- Job: hold up the free end of a hydraulic pump set in a tracked field robot. The engine carries the other end.
- Below: a flat 5 mm steel floor, top face at height 0. A 30 mm hole in it, on the support's axis, lets a socket in from below.
- Above: a round rubber mount, 40 mm across, its underside at height 45 mm. It has an M8 thread, 8 mm deep, facing down on the same axis.
- Load: about 200 N at rest, 600 N over bumps, with side pushes on a 60 % slope.
- Environment: oil, water and grit on the floor.
- The mount's bolt must come out with the pumps in place.
- Ten a year.

The support has to carry 600 N at 45 mm height and leave its middle open for a socket. A solid block would bury the bolt, so I fold a bridge from 5 mm S235, laser-cut and bent twice, and weld its feet to the floor.

It is 64 mm wide outside and 50 mm long. The 40 mm mount sits fully on the top, and 54 mm stays free between the legs for the tool. A 9 mm hole takes the M8 bolt. With 5 mm of plate, a 12 mm bolt reaches 7 mm into the 8 mm thread and doesn't bottom.

Taken as a simple beam, the top sees 600 × 54 / 4 = 8100 N·mm. Across the hole that is about 47 MPa, far below yield. Both ends are open, so water and grit wash out.

The model, in build123d:

```python
"""Pump pedestal. z counts from the ground: the floor's top face, height 0 in the brief, lies at z = 85."""

from build123d import *

WALL_T = 5
FLOOR_Z = 80
FLOOR_TOP = FLOOR_Z + WALL_T
PTO = (-335, 0, 212)
MOUNT_HEIGHT = 20
PUMP_FOOT = -62
PEDESTAL_TOP = PTO[2] + PUMP_FOOT - MOUNT_HEIGHT
X, Y, Z = Vector(1, 0, 0), Vector(0, 1, 0), Vector(0, 0, 1)
AXES = {"x": X, "y": Y, "z": Z}
CUT = Mode.SUBTRACT
CLEARANCE = {3: 3.4, 4: 4.5, 6: 6.6, 8: 9, 10: 11, 12: 13.5, 16: 17.5}
THROUGH = (-1500, 1500)


def about(half, middle=0):
    return middle - half, middle + half


def symmetric(half):
    """The corners on one side, then their mirror images."""
    return [*half, *[(-u, *rest) for u, *rest in reversed(half)]]


def across(axis, level=0):
    """The sketch plane square to an axis; its coordinates are the other two, in the order x, y, z."""
    return {"x": Plane.YZ.offset(level), "y": Plane.XZ.offset(-level), "z": Plane.XY.offset(level)}[axis]


def outline(plane, corners):
    """A polygon; a third number rounds that corner."""
    with BuildSketch(plane) as sketch:
        Polygon(*[tuple(corner[:2]) for corner in corners], align=None)
        for u, v, *radius in corners:
            if any(radius):
                fillet(sketch.vertices().sort_by_distance((u, v, 0))[0], radius[0])
    return sketch.sketch


def folded(line, t, r=None):
    """The section of sheet t thick that lies left of a line, bent to the inner radius r."""
    points, near, far = [Vector(*p[:2]) for p in line], [], []
    ways = [(b - a).normalized() for a, b in zip(points, points[1:])]
    for corner, p, before, after in zip(line, points, ways[:1] + ways, ways + ways[-1:]):
        inner, turn = (*corner[2:], r or t)[0], before.cross(after).Z
        q = p + Z.cross(before + after) * t / (1 + before.dot(after))
        radii = (0, 0) if abs(turn) < 1e-9 else (inner + t, inner) if turn > 0 else (inner, inner + t)
        near.append((p.X, p.Y, radii[0]))
        far.append((q.X, q.Y, radii[1]))
    return near + far[::-1]


def prism(axis, corners, span, mode=Mode.ADD):
    extrude(outline(across(axis, span[0]), corners), span[1] - span[0], dir=AXES[axis], mode=mode)


def rounds(axis, d, centres, span, mode=Mode.ADD):
    with BuildSketch(across(axis, span[0])) as sketch:
        with Locations(*[tuple(centre) for centre in centres]):
            Circle(d / 2)
    extrude(sketch.sketch, span[1] - span[0], dir=AXES[axis], mode=mode)


def holes(axis, d, centres=((0, 0),), span=THROUGH):
    rounds(axis, d, centres, span, CUT)


with BuildPart() as part:
    prism("x", folded(symmetric([(32, FLOOR_TOP), (32, PEDESTAL_TOP)]), WALL_T), about(25))
    holes("z", CLEARANCE[8])

result = part.part
```
